- Job: a cross frame in a drone's fuselage that carries the rear wing-joiner sleeve and passes its load into the skin.
- Datum: centreline x = 0, floor z = 0.
- Sleeve: 18 mm outside diameter, running across at z 302.8. The frame stands directly behind it and is bonded to it.
- Fuselage skin, inside: a full oval, 195 mm wide at z 233, from z 143 to z 344. Beside the wing roots, from about z 280 to 330, it is open.
- Wing root plates: inner faces at x ±101.8, beside the sleeve.
- Leads for tail, pusher and autopilot cross the frame within x ±60, z 232 to 279. Cooling air must pass aft.
- Load: about 700 N up or down from the sleeve, when both rotor booms twist the wings the same way.
- Air at -10 to 45 °C, dry inside.
- 200 a year.

The frame is a flat diaphragm whose outline has to match a formed skin, so I laser-cut it from 3 mm birch plywood. The rim follows the oval and is bonded wherever there is skin. Over some 500 mm of rim, 700 N is only 700/(500 × 3) = 0.47 MPa in the glue.

At the sleeve the fuselage is narrower than the root plates' spacing. A band 22 mm high therefore runs out to 203.5 mm overall and meets both plates, which gives the sleeve backing along nearly its whole length.

The upper window is 130 x 58 mm, from z 226 to 284. It clears every lead and ends 8 mm under the band. A second window, 120 x 46 mm, passes air low down. Between them a 15 mm bridge ties the two sides together. Window corners have 9 mm radii, so that no crack starts there.

The model, in build123d:

```python
"""Rear spar frame, drawn flat: the model's y is the height z above the floor, and its own z runs aft from the middle of the plywood."""

import math
from bisect import bisect
from build123d import *

WALL = 1
PLY = 3
GLUE = 0.1  # bond line
LEAN = 0.05  # draft of the fuselage halves at their joint
HULL = [
    (0, 0, 215, 215, 215, 2, 2),
    (15, 37, 184, 246, 215, 2, 2.1),
    (55, 65, 161, 276, 216, 2.1, 2.3),
    (140, 90, 146, 308, 220, 2.2, 2.7),
    (215, 99, 141, 326, 223, 2.2, 3),
    (320, 103, 140, 339, 226, 2.2, 3),
    (450, 103, 140, 347, 228, 2.2, 3),
    (600, 102, 140, 349, 230, 2.2, 3),
    (750, 98, 143, 344, 234, 2.1, 3),
    (860, 93, 153, 336, 238, 1.9, 2.8),
    (1040, 77, 180, 322, 246, 2, 2.5),
    (1220, 58, 208, 307, 254, 2.1, 2.2),
    (1300, 47, 219, 299, 257, 2.1, 2.1),
    (1360, 38, 225, 294, 258, 2, 2),
    (1440, 30, 230, 288, 259, 2, 2),
    (1513, 27, 231, 287, 259, 2, 2)]
NOSE_SEAM = 140
BEARER = (118, 16, 12)
BEARER_PEG = 20
JOINER_AT, WING_Z, INCIDENCE = 600, 300, 2.5
ROOT_X = 105
ROOT_GAP = 0.2  # to each side of the root joint
MAIN_JOINER, MAIN_D = (0, 10), 30  # y, z
REAR_JOINER, REAR_D = (-120, 8), 16


def between(keys, rows, key):
    """The row at that key, on smooth curves that pass through the rows and never overshoot them."""
    k = min(max(bisect(keys, key) - 1, 0), len(keys) - 2)
    h = keys[k + 1] - keys[k]
    t, row = (key - keys[k]) / h, []
    for column in zip(*rows):
        rates = [(b - a) / (q - p) for a, b, p, q in zip(column, column[1:], keys, keys[1:])]
        slopes = [rates[0], *(2 * p * q / (p + q) if p * q > 0 else 0 for p, q in zip(rates, rates[1:])), rates[-1]]
        row.append((1 + 2 * t) * (1 - t) ** 2 * column[k] + t * (1 - t) ** 2 * h * slopes[k] + t * t * (3 - 2 * t) * column[k + 1] + t * t * (t - 1) * h * slopes[k + 1])
    return row


def steps(start, end, count):
    return [start + (end - start) * k / count for k in range(count + 1)]


def spline(points, tangents=None):
    return Edge.make_spline(points, tangents, parameters=list(range(len(points))), scale=False)


def oval_point(row, angle, lean):
    width, belly, crown, widest, above, below = row
    c, s = math.cos(math.radians(angle)), math.sin(math.radians(angle))
    power, height = (above, crown - widest) if s > 0 else (below, widest - belly)
    r = (abs(c) ** power + abs(s) ** power) ** (-1 / power)
    return width * r * c, widest + (height - lean * abs(width * r * c)) * r * s


def oval_flank(station, row, lean, side=1):
    points = [Vector(side * x, -station, z) for x, z in (oval_point(row, angle, lean) for angle in steps(-90, 90, 16))]
    return spline(points, [Vector(side, 0, lean) * abs(points[1].X), Vector(-side, 0, lean) * abs(points[-2].X)])


def oval(station, row, lean=0):
    return Wire([oval_flank(station, row, lean, side) for side in (1, -1)])


def hull_row(station, inset=0):
    width, belly, crown, *rest = between([math.sqrt(r[0]) for r in HULL], [r[1:] for r in HULL], math.sqrt(station))
    inset *= min(1, width / 80) if station < NOSE_SEAM else 1
    return (width - inset, belly + inset, crown - inset, *rest)


WING = Pos(0, -JOINER_AT, WING_Z) * Rot(INCIDENCE, 0, 0)


def across(station):
    return Plane.XZ.offset(station).location


SPAR_FRAME, REAR_SPAR_FRAME = (-(WING * Pos(0, *at)).position.Y + d / 2 + 1 + GLUE / 2 + PLY / 2 for at, d in ((MAIN_JOINER, MAIN_D), (REAR_JOINER, REAR_D)))
ROOT_PLATE_X = ROOT_X - ROOT_GAP - PLY / 2
HATCH_LATCH = (24, 36)
BOLT_Z = -10  # a hatch latch's bolt lies so far under its top
LINING = WALL + GLUE


def frame(station, windows, bearer=None, latch=None, joiner=None):
    """A frame's blank, drawn in x and z: windows (x, z, width, height) for air and cables, holes for a bearer's pegs and a slot for a hatch's bolt."""
    narrow = station + (PLY / 2 if station > JOINER_AT else -PLY / 2)
    with BuildSketch() as blank:
        add(Face(across(narrow).inverse() * oval(narrow, hull_row(narrow, LINING), LEAN)))
        if joiner:  # reaches out to the root plates
            with Locations((0, (WING * Pos(0, *joiner[0])).position.Z)):
                Rectangle(2 * ROOT_PLATE_X - PLY - GLUE, joiner[1])
        for x, z, width, height in windows:
            with Locations((x, z)):
                RectangleRounded(width, height, min(9, 0.45 * width, 0.45 * height), mode=Mode.SUBTRACT)
        if bearer:
            with Locations(*((x, (bearer * Pos(0, 0, -BEARER[2] / 2)).position.Z) for x in (BEARER_PEG, -BEARER_PEG))):
                Circle(3.1, mode=Mode.SUBTRACT)
        if latch:
            with Locations((0, (latch * Pos(0, HATCH_LATCH[1] / 2 + 3, BOLT_Z)).position.Z - 0.6)):
                Rectangle(10, 5, mode=Mode.SUBTRACT)
    return blank.sketch


with BuildPart() as plate:
    extrude(frame(REAR_SPAR_FRAME, [(0, 255, 130, 58), (0, 188, 120, 46)], joiner=(REAR_JOINER, 22)), PLY / 2, both=True)

result = plate.part
```
